- Holds a hand sander at the edge of a tool board: 2.5 kg, with a body 75 mm across, dropped in and lifted out with one hand.
- Datum: y forward from the board's rear face, z up from the line of two fixing nuts.
- It is welded to the face of a 2 mm steel foot that spans y 3 to 51 and z -9 to 18, with the upper front corner cut by 10 mm.
- The nuts stand on that same face at y 12 and 42: 11 mm across, 4 mm high.
- The board's flange ends at y 52; the sander must hang clear of it.
- A soft cap covers the last 15 mm of the free end, which must be straight.
- 4,000 a year. Painted together with the foot.

One bent rod does the whole job: a neck, a U and a guiding tip, all in one plane, which suits a CNC wire bender.

The neck lies 10 mm above the nuts, which leaves 1.5 mm between them and the rod. It runs to y 88, well past the flange, before it drops. The U's floor is 94 mm long on the centre line, and its legs lean apart by 10 degrees each, so a 75 mm body finds its way in. The free leg rises 80 mm and then turns out at 45 degrees for 36 mm, to guide the sander and carry the cap.

The worst place for 25 N is the floor's far corner, 154 mm from the foot: 3,850 N mm. In 6 mm rod that is 182 MPa, under S235's yield; 5 mm would see 314. S235 also welds readily.

The model, in CadQuery:

```python
"""Cradle rod."""

from math import cos, radians, sin
import cadquery as cq

BOARD_SCREWS = (12, 42)
ROD_D, ROD_R, ROD_RISE = 6, 9, 10  # bend radius; height above the screws
CRADLE_NECK, CRADLE_DROP, CRADLE_FLOOR, CRADLE_HORN, CRADLE_TIP, CRADLE_LEAN = 88, 118, 94, 80, 36, 10
FOOT_MARGIN = 9


def polar(length, angle):
    return cq.Vector(0, length * cos(radians(angle)), length * sin(radians(angle)))


def bent_path(radius, start, *legs):
    """A wire's centre line in the YZ plane; each leg is (length, angle above +y)."""
    points = [cq.Vector(0, *start)]
    for leg in legs:
        points.append(points[-1] + polar(*leg))
    return cq.Wire.makePolygon(points).fillet(radius)


start, lean = BOARD_SCREWS[0] - FOOT_MARGIN / 2, cos(radians(CRADLE_LEAN))
path = bent_path(ROD_R, (start, ROD_RISE), (CRADLE_NECK - start, 0), (CRADLE_DROP / lean, CRADLE_LEAN - 90), (CRADLE_FLOOR, 0),
                 (CRADLE_HORN / lean, 90 - CRADLE_LEAN), (CRADLE_TIP, 45))
d = ROD_D

result = (
    cq.Workplane("XZ", origin=(0, start, ROD_RISE))
    .circle(d / 2)
    .sweep(cq.Workplane(obj=path))
    .faces("%PLANE")
    .edges()
    .chamfer(0.5)
)
```
